Right-hand wall of the carriage in a drinks robot. x runs forward from the machine's rear, y right from the glass's axis, z up from the table.

It joins three plates: the rear plate (front face x = 75), the front plate (rear face x = 303) and the base (z = 44 to 49, right edge y = 53). All can be cut to suit. A gear rack 5 thick lies on top of it at z = 94.1, from y = 46 to 59 and x = 112 to 297. The drive pushes the rack with up to 50 N along x and 18 N outward.

A sensor on the cross slide passes at y = 51, z = 82.5. It needs a magnet, 6 across and 3 thick, 2 mm away at x = 85 and at x = 235.

At the end of travel a rubber buffer meets the outer face at x = 101, z = 50, with 50 N at most. The machine's floor, from x = 92 forward, is at z = 39. The carriage dips by up to 3.5 mm, most at its rear. Needed: 40 a year.

The wall is flat and carries its loads mostly in its own plane, so 5 mm acrylic, laser-cut, is enough. It is 228 long and reaches from the base to the rack.

Each end has two M3 T-slots, at z = 56 and 71, for screws through the front and rear plates. Three more in the top edge hold the rack at x = 125, 205 and 285. Near the bottom, two holes take screws into the base. Between them a notch, open downward, takes a tab of the base, which sets the wall's height. The notch has 1 mm of play, because the end plates already locate the wall.

The magnets are glued into 6.2 mm holes from the inner face, so they sit 2 mm from the sensor. The buffer meets plain sheet with the base's edge right behind it.

The lower edge is at z = 43, but at 44 behind x = 122, where the carriage dips most.

The model, in CadQuery:

```python
"""Carriage side, drawn flat: x is the brief's x, y is its z, and z runs inward from the outer face, which is the brief's y = 58."""

import cadquery as cq

THIN = 5
PLAY = 0.2  # of a tab along its slot
SHEET_PLAY = 0.5  # of a tab across its slot: cast sheet of 8 strays by 0.35
FREE_PLAY = 1  # along a slot, where the plate's own ends place it
CLEAR = {3: 3.4, 4: 4.5, 5: 5.5}
NUT = {3: (5.5, 2.4), 4: (7, 3.2)}  # ISO 4032: across flats, height
T_SLOT = {3: (5, 12.5), 4: (10, 19)}  # from the plate's edge to the nut, and to the slot's end
TAB = 22
ROW_X = {"rear": 129, "front": 279}
ROD_AT = (55, 59)
ROD_D = 12
MAGNET_D = 6
LONG_BUSH = dict(shaft=ROD_D, height=15, width=42, length=36, top=28, wing=24, sleeve=21, holes=(30.5, 26), thread=5, deep=12)  # SC12UU
CROSS_BUSH = dict(shaft=8, height=11, width=34, length=58, top=22, wing=18, sleeve=15, holes=(24, 42), thread=4, deep=8)  # SC8LUU
CAR_REAR_X = ROD_AT[0] + LONG_BUSH["height"]
CAR_FRONT_X = 303
CAR_REAR_FACE = CAR_REAR_X + THIN
CAR_FRONT_Z = (42, 84)
CAR_BASE_Z = 44
CAR_SIDE_SCREWS_Z = (56, 71)
CAR_SIDE_SCREWS_X = (130, 250)
CAR_TAB_X = sum(CAR_SIDE_SCREWS_X) / 2
CROSS_ROD_Z = 69
SLIDE_Z = CROSS_ROD_Z + CROSS_BUSH["height"]
SERVO_EAR = (54.5, 2.5)
HORN_TOP = 16.6
PINION_Z = SLIDE_Z - SERVO_EAR[1] + HORN_TOP
RACK_SCREWS_X = (125, 205, 285)
ROW_HALL_V = -44


def block(xs, ys):
    """A rectangle from edge to edge, as thick as the plate."""
    return cq.Workplane("XY").center(sum(xs) / 2, sum(ys) / 2).rect(xs[1] - xs[0], ys[1] - ys[0]).extrude(THIN)


def about(middle, width):
    return middle - width / 2, middle + width / 2


def holes(points, d):
    return cq.Workplane("XY").pushPoints(points).circle(d / 2).extrude(THIN)


def mortise(xs, ys, end_play=PLAY):
    """The slot that takes a tab of these sizes, the lesser of which is the sheet's thickness, or more where the slot runs out through an edge."""
    width, height = xs[1] - xs[0], ys[1] - ys[0]
    play_x, play_y = (end_play, SHEET_PLAY) if width > height else (SHEET_PLAY, end_play)
    return block(about(sum(xs) / 2, width + play_x), about(sum(ys) / 2, height + play_y))


def t_slots(points, heading, m):
    """A screw's channel with a pocket for its nut, from each point of an edge inward."""
    (flats, high), (to_nut, to_end) = NUT[m], T_SLOT[m]
    slot = (
        block((0, to_end), about(0, CLEAR[m]))
        .union(block((to_nut, to_nut + high + 0.3), about(0, flats + 0.3)))
        .rotate((0, 0, 0), (0, 0, 1), heading)
        .val()
    )
    return cq.Workplane("XY").pushPoints(points).eachpoint(lambda loc: slot.moved(loc))


def row_magnets():
    return [(x + ROW_HALL_V, SLIDE_Z + THIN / 2) for x in ROW_X.values()]


rear = CAR_REAR_FACE
plate = (
    block((rear, CAR_FRONT_X), (CAR_BASE_Z, PINION_Z))
    .union(block((CAR_SIDE_SCREWS_X[0] - 8, CAR_FRONT_X), (CAR_BASE_Z - 1, PINION_Z)))  # the rear end is higher, as it dips most over the floor
    .cut(mortise(about(CAR_TAB_X, TAB), (CAR_FRONT_Z[0], CAR_BASE_Z + THIN), FREE_PLAY))
    .cut(t_slots([(rear, z) for z in CAR_SIDE_SCREWS_Z], 0, 3))
    .cut(t_slots([(CAR_FRONT_X, z) for z in CAR_SIDE_SCREWS_Z], 180, 3))
    .cut(t_slots([(x, PINION_Z) for x in RACK_SCREWS_X], -90, 3))
    .cut(holes([(x, CAR_BASE_Z + THIN / 2) for x in CAR_SIDE_SCREWS_X], CLEAR[3]))
    .cut(holes(row_magnets(), MAGNET_D + PLAY))
)

result = plate
```
